Customers bolt their fixtures to this plate, which travels under the needle of a benchtop glue robot. Directions: along and across the travel, from the plate's centre.

- Fixtures use M4 screws on a 38 mm grid; offer at least four rows along and five across.
- Below are two cheeks of the carriage, 8 mm wide and 98 mm long, with centrelines at ±57 mm across. Each has M4 threads at ±42 mm along.
- A fixed cover 100 mm wide runs between the cheeks, 1.5 mm below their top faces. Nothing may touch it.
- Load: 50 N of fixture and parts, up to 60 mm off centre, accelerating at 5 m/s².
- The top must stay flat and clear for fixtures, and wipe clean of glue.
- 200 are needed a year.

Four by five holes at 38 mm span 114 x 152 mm. A 130 x 166 mm plate leaves 7 to 8 mm from the outer hole centres to the edges. I mill it from 6061, face both sides and anodise it black.

Thickness comes from the threads: 8 mm gives M4 two diameters. It is ample for stiffness. Taking only the 98 mm over the cheeks, 50 N at mid-span sags it 50 x 114³ / (48 x 69,000 x 4,181) = 0.005 mm, far less than the gap to the cover.

Four M4 screws into the cheeks sit in counterbores, so fixtures lie flat over them, and they fall between the grid holes. The twenty threads go right through, which makes them easy to clean of glue. The cost is that an overlong fixture screw can reach the cover 1.5 mm below, so its length has to be stated to the user.

CAD program (CadQuery, mm):

```python
"""Table."""

import cadquery as cq

BOTH = (-1, 1)
PLATE = 8
CLEAR = {3: 3.4, 4: 4.5, 6: 6.6}
SPOT_FACE = {3: (6.5, 3.2), 4: (8, 4.4), 6: (10.5, 6.5)}
SADDLE_W = 122
CHEEK = 8
TABLE_SIZE, TABLE_GRID = (166, 130), 38
TABLE_SCREWS = [(a * 42, b * (SADDLE_W - CHEEK) / 2) for a in BOTH for b in BOTH]

table = (
    cq.Workplane("XY")
    .box(*TABLE_SIZE[::-1], PLATE, centered=(True, True, False))
    .edges("|Z")
    .fillet(1.5)
    .faces(">Z")
    .workplane(origin=(0, 0, PLATE))
    .rarray(TABLE_GRID, TABLE_GRID, 4, 5)
    .hole(4)
    .faces(">Z")
    .workplane(origin=(0, 0, PLATE))
    .pushPoints(TABLE_SCREWS)
    .cboreHole(CLEAR[4], *SPOT_FACE[4])
)

result = table
```
